Design the first idle gear of a miniature servo, which slows the motor and passes its drive on. It turns loosely on a fixed 0.8 mm steel pin. Take the underside of its wheel as z = 0. Its 41 teeth mesh with an 8-tooth nylon motor pinion (module 0.2, 20°, shift +0.45) at 4.9 mm centres, from z = -0.1 to 1.1. Its own 9 teeth drive a 42-tooth wheel (module 0.2, 22.5°, shift -0.35) at 5.1 mm centres, from z = 1.1 to 2.0. A fixed pad 2.2 mm across lies at z = -0.05, and a 1.4 mm washer above at z = 2.05. It runs at 4,300 rpm in grease, both ways, with 3 N on the small teeth at stall. The programme takes 100,000 yearly.

This gear runs fast, so I put low friction before strength. Acetal slides well on steel and against nylon. Wheel and pinion are moulded in one shot, which leaves no joint to slip.

The wheel is 0.8 mm thick and the whole gear 2.0 mm tall. The pinion's teeth thus end level with the wheel they drive. Profile shifts of -0.45 on the wheel and +0.35 on the pinion suit the mating gears and strengthen the 9-tooth pinion. Its root stress at stall is estimated at about 41 MPa, just over the 40 MPa that I allow for acetal, so it needs a test.

The bore is 0.83 mm, which gives 0.03 mm of running play. Three wells, 0.25 mm deep in the underside, sink the gate stubs clear of what lies below. A small bevel on the pinion's upper end leads the next wheel into mesh.

The model, in CadQuery:

```python
"""First gear."""

import math
import cadquery as cq

HIGH_SEAM = 14.4
LEAD_IN = 0.3
LIP = 0.5
WELL_DEPTH = 0.5
DECK_TOP = HIGH_SEAM - LIP
WELL_FLOOR = DECK_TOP - WELL_DEPTH
RUN_PLAY = 0.03
END_PLAY = 0.05
WHEEL_GAP = 0.3  # between wheels that overlap: their end play takes 0.2 of it at most, and their tilt 0.09
STAGES = ((0.2, 8, 41, 0.8), (0.2, 9, 42, 0.9), (0.25, 11, 29, 1.5), (0.3, 8, 26, 2.4))
TOOTH_FORMS = ((20, 0.45, -0.45), (22.5, 0.35, -0.35), (22.5, 0.5, -0.07), (25, 0.4, -0.4))  # pressure angle, shift of pinion and wheel
FLANK_DEPTHS = ((0.85, 0.75), (0.85, 0.75), (0.9, 0.75), (0.85, 0.7))  # in modules, for pinion and wheel; a full round root lies below
BACKLASH, ADDENDUM = 0.1, (0.9, 1.0)  # in modules; the addendum for pinion and wheel
TOOTH_LEAD_IN = 0.15  # on the pinions' upper ends
GATE_RING, GATE_WELL_D, GATE_WELL_DEPTH = 2.2, 1.1, 0.25  # three wells under each idle gear sink the stubs of its gates
PAD_HEIGHT = 0.2
FIRST_Z = WELL_FLOOR + PAD_HEIGHT + END_PLAY
WHEEL_Z = [FIRST_Z + sum(s[3] + WHEEL_GAP for s in STAGES[:k]) for k in range(4)]  # underside of each wheel
PIN_D = 0.8


def polar(r, degrees):
    return cq.Vector(r * math.cos(math.radians(degrees)), r * math.sin(math.radians(degrees)), 0)


def bore(d, depth, lead_in):
    """A cutter for a hole from z = 0 upward, with a lead-in at its mouth."""
    return (
        cq.Workplane("XZ")
        .polyline([(0, 0), (d / 2 + lead_in / 2, 0), (d / 2, lead_in), (d / 2, depth), (0, depth)])
        .close()
        .revolve(360, (0, 0, 0), (0, 1, 0))
    )


def tip_radius(stage, wheel):
    return STAGES[stage][0] * (STAGES[stage][1 + wheel] / 2 + ADDENDUM[wheel] + TOOTH_FORMS[stage][1 + wheel])


def teeth(stage, wheel):
    """The involute outline of a stage's wheel or pinion, with a tooth on +x. Each root is one arc, tangent to both flanks."""
    module, count = STAGES[stage][0], STAGES[stage][1 + wheel]
    alpha, shift = math.radians(TOOTH_FORMS[stage][0]), TOOTH_FORMS[stage][1 + wheel]
    pitch_r, step = module * count / 2, 360 / count
    base_r, foot_r, tip_r = pitch_r * math.cos(alpha), pitch_r - module * (FLANK_DEPTHS[stage][wheel] - shift), tip_radius(stage, wheel)
    thickness, start_r = math.pi / 2 + 2 * shift * math.tan(alpha) - BACKLASH / 2, max(base_r, foot_r)
    flank = []
    for k in range(5):
        r = start_r + (tip_r - start_r) * (k / 4) ** 1.5
        roll = math.acos(base_r / r)
        flank.append((r, math.degrees(thickness / count + math.tan(alpha) - alpha - math.tan(roll) + roll)))
    rising, falling, foot = [polar(r, -a) for r, a in flank], [polar(r, a) for r, a in flank[::-1]], flank[0][1]
    tooth = [
        cq.Edge.makeSpline(rising),
        cq.Edge.makeThreePointArc(rising[-1], polar(tip_r, 0), falling[0]),
        cq.Edge.makeSpline(falling),
    ]
    if foot_r < base_r:  # radial below the base circle, clear of the wheel's tips
        tooth = [
            cq.Edge.makeLine(polar(foot_r, -foot), rising[0]),
            *tooth,
            cq.Edge.makeLine(falling[-1], polar(foot_r, foot)),
        ]
    tangent = polar(-1, foot - math.degrees(math.acos(base_r / start_r)))
    tooth.append(cq.Edge.makeTangentArc(polar(foot_r, foot), tangent, polar(foot_r, step - foot)))
    return cq.Wire.assembleEdges(
        [edge.rotate(cq.Vector(0, 0, 0), cq.Vector(0, 0, 1), k * step) for k in range(count) for edge in tooth]
    )


stage = 0
height = WHEEL_Z[2] - WHEEL_GAP - WHEEL_Z[0]
axle = PIN_D

face = STAGES[stage][3]

# the wheel has a gap toward its pinion, on -x
wheel = (
    cq.Workplane("XY")
    .add(teeth(stage, wheel=True))
    .toPending()
    .extrude(face)
    .rotate((0, 0, 0), (0, 0, 1), 180 + 180 / STAGES[stage][2])
)

# the next stage's pinion has a tooth toward its wheel, on +x
pinion = (
    cq.Workplane("XY")
    .add(teeth(stage + 1, wheel=False))
    .toPending()
    .extrude(height - face)
    .translate((0, 0, face))
)

# the pinion's teeth lead the next wheel into mesh
tip = tip_radius(stage + 1, wheel=False)
tooth_lead_in = (
    cq.Workplane("XZ")
    .polyline([(tip - TOOTH_LEAD_IN, height), (tip + TOOTH_LEAD_IN, height - 2 * TOOTH_LEAD_IN), (tip + TOOTH_LEAD_IN, height)])
    .close()
    .revolve(360, (0, 0, 0), (0, 1, 0))
)

gate_well = cq.Solid.makeCone(GATE_WELL_D / 2, (GATE_WELL_D - GATE_WELL_DEPTH) / 2, GATE_WELL_DEPTH)
gate_wells = cq.Workplane("XY").polarArray(GATE_RING, 0, 360, 3).eachpoint(lambda loc: gate_well.moved(loc))

result = (
    wheel.union(pinion)
    .cut(tooth_lead_in)
    .cut(bore(axle + RUN_PLAY, height, LEAD_IN))
    .cut(gate_wells)
)
```
